Behind the ferrule of a female fibre plug, a small piece must pass the spring's push, up to 10.6 N, on to the ferrule. Take the ferrule's rear face, 7 x 3 mm, as datum. Its two guide holes are 0.7 mm wide and 4.6 mm apart, and run right through. A rubber sleeve, 3.6 x 1.5 mm, stands 1 mm out of the ferrule on the axis, and a fibre ribbon 3.0 mm wide continues from it.

The fibres are already bonded when the piece goes on. The spring is oval, 4.4 mm wide and 3 mm high, and seats 3 mm behind the datum. All this floats in a bore of 7.2 x 3.2 mm, and retreats up to 1.5 mm until the piece meets fixed arms that stand 5.2 mm behind the datum. We use 400,000 a year.

Since the fibres can no longer be threaded, the piece has to go over them sideways, so I make it a channel open above. The slot is 3.7 mm wide round the rubber sleeve and 3.2 mm behind it, where the narrower width leaves more face for the spring. Two pegs, 0.6 mm thick and 1 mm long, locate it in the guide holes. The spring keeps it there, so it needs no clip or glue.

At the rear, a seat 4.5 mm wide with flared sides centres the spring across the ribbon. The length of 3.7 mm behind the ferrule gives exactly the 1.5 mm of retreat before the arms stop it.

I mould it in unfilled nylon, PA6, which is tough enough for such thin pegs. Two plates open along the pegs. The cheeks are only 0.9 mm high above the axis, 0.7 mm below the bore's roof, so the gate's scar on top of one cannot drag as the ferrule floats.

The model, in CadQuery:

```python
"""Keeper. The pinless keeper of a female plug: two pegs locate it in the guide holes, and the spring holds it there.

x runs back from the ferrule's front face, so the datum, its rear face, is at x = 8; z is up, and the axis is at y = z = 0.
"""

import cadquery as cq

PLAY = 0.1  # a side, between pieces that slide
FIT = 0.05  # a side, round the rubber sleeve and beside the spring
FERRULE_L = 8
GUIDE_PITCH = 4.6
SHOULDER_W = 7
SHOULDER_H = 3
POCKET_W = 3.6
POCKET_H = 1.5
RIBBON_END = 9
BORE_H = SHOULDER_H + 2 * PLAY
SEAT_X, KEEPER_END, PEG_D, PEG_L = 11, 11.7, 0.6, 1
KEEPER_STEP = RIBBON_END + PLAY  # where its slot narrows, behind the ferrule boot
KEEPER_TOP = BORE_H / 2 - 0.7  # leaves room under the housing's roof for the gate's vestige
PASSAGE = 3.2  # the slot's width behind the rubber sleeve: it clears the flat ribbon
OVAL_W = 4.4


def across(x):
    """The plane across the plug at x; its own axes are y and z."""
    return cq.Workplane("YZ", origin=(x, 0, 0))


def keeper_slot():
    """Open above, for the ferrule boot and the fibres."""
    wide, narrow = POCKET_W / 2 + FIT, PASSAGE / 2
    return (
        cq.Workplane("XY", origin=(0, 0, SHOULDER_H / 2))
        .polyline([
            (FERRULE_L, -wide), (KEEPER_STEP, -wide), (KEEPER_STEP, -narrow), (SEAT_X, -narrow),
            (SEAT_X, narrow), (KEEPER_STEP, narrow), (KEEPER_STEP, wide), (FERRULE_L, wide),
        ])
        .close()
        .extrude(-(SHOULDER_H + POCKET_H) / 2 - FIT)
    )


slot, seat = keeper_slot(), OVAL_W / 2 + FIT
keeper = (
    across(FERRULE_L)
    .center(0, (KEEPER_TOP - SHOULDER_H / 2) / 2)
    .rect(SHOULDER_W, KEEPER_TOP + SHOULDER_H / 2)
    .extrude(KEEPER_END - FERRULE_L)
    .edges("|X")
    .fillet(0.2)
    .cut(slot)
)

# a seat that centres the spring on the fibres
spring_seat = (
    cq.Workplane("XY")
    .polyline([(SEAT_X, -seat), (KEEPER_END, -seat - 0.15), (KEEPER_END, seat + 0.15), (SEAT_X, seat)])
    .close()
    .extrude(SHOULDER_H, both=True)
)
pegs = across(FERRULE_L).rarray(GUIDE_PITCH, 1, 2, 1).circle(PEG_D / 2).extrude(-PEG_L)

result = keeper.cut(spring_seat).union(pegs)
```
